Through the hollow forearm of a welding robot runs a 22 mm torch cable at 350 A, which needs room to bow sideways, and this part keeps it from the motor wiring outside: two flat cables 1.5 mm thick, lying inside a steel tube of 51 mm bore. Distances run rearward from the root of the wrist's fork, where the moving wrist begins: a rubber bush that grips a 46 mm diameter at 1 to 8 mm, the steel tube from 205 to 443 mm, two plastic half-rings that are glued to the part from 431 to 461 mm, 53 mm across behind the steel tube and 50.7 mm inside it, where they centre the part, a wiper lip for the same 46 mm that sits in a 52 mm hole in a cover and ends at 467.5 mm, and the cable's rear connector at 478 mm. The part turns 180° each way in the wiper and must draw out to the rear; 500 a year are needed.

If the torch cable's jacket wears through, this pipe must keep the welding current off the motor wiring. A metal pipe would pass the fault on, so I use phenolic laminate, which insulates and stands warmth from the cable.

Bush and wiper set the outside at 46 mm. Inside the steel tube that leaves 2.5 mm all round for cables 1.5 mm thick. I keep the wall at 1 mm, for a 44 mm bore in which the 22 mm torch cable can bow 11 mm to any side.

The length is 470 mm. The front end is flush with the fork's root, and the rear end stands 2.5 mm out of the wiper and 8 mm short of the connector. The pipe has no shoulder or flange of its own, so it can draw out to the rear. The glued half-rings go with it; at 53 mm across they pass neither the wiper nor its 52 mm hole, so the cover that holds the wiper must come off first.

Rolled laminate tube comes in this form, so sawing is all the shaping needed. Both ends are brushed inside and out to spare the cables.

The model, in build123d:

```python
"""Guide pipe. Insulates the torch cable from the motor wiring, through the forearm. It draws out to the rear, so that the flat cables pass the steel tube with their plugs on. Z = 0 is its rear end; the fork's root is at Z = 470."""

from build123d import *

FOREARM_LENGTH = 640
PIPE_D = 46
PIPE_BORE = 44
PIPE_BACK = 42
PIPE_FRONT = -128
PIPE_LENGTH = FOREARM_LENGTH + PIPE_FRONT - PIPE_BACK
bore = PIPE_BORE
outside = PIPE_D
length = PIPE_LENGTH

with BuildPart() as sleeve:
    with BuildSketch():
        Circle(outside / 2)
        if bore:
            Circle(bore / 2, mode=Mode.SUBTRACT)
    extrude(amount=length)

result = sleeve.part
```
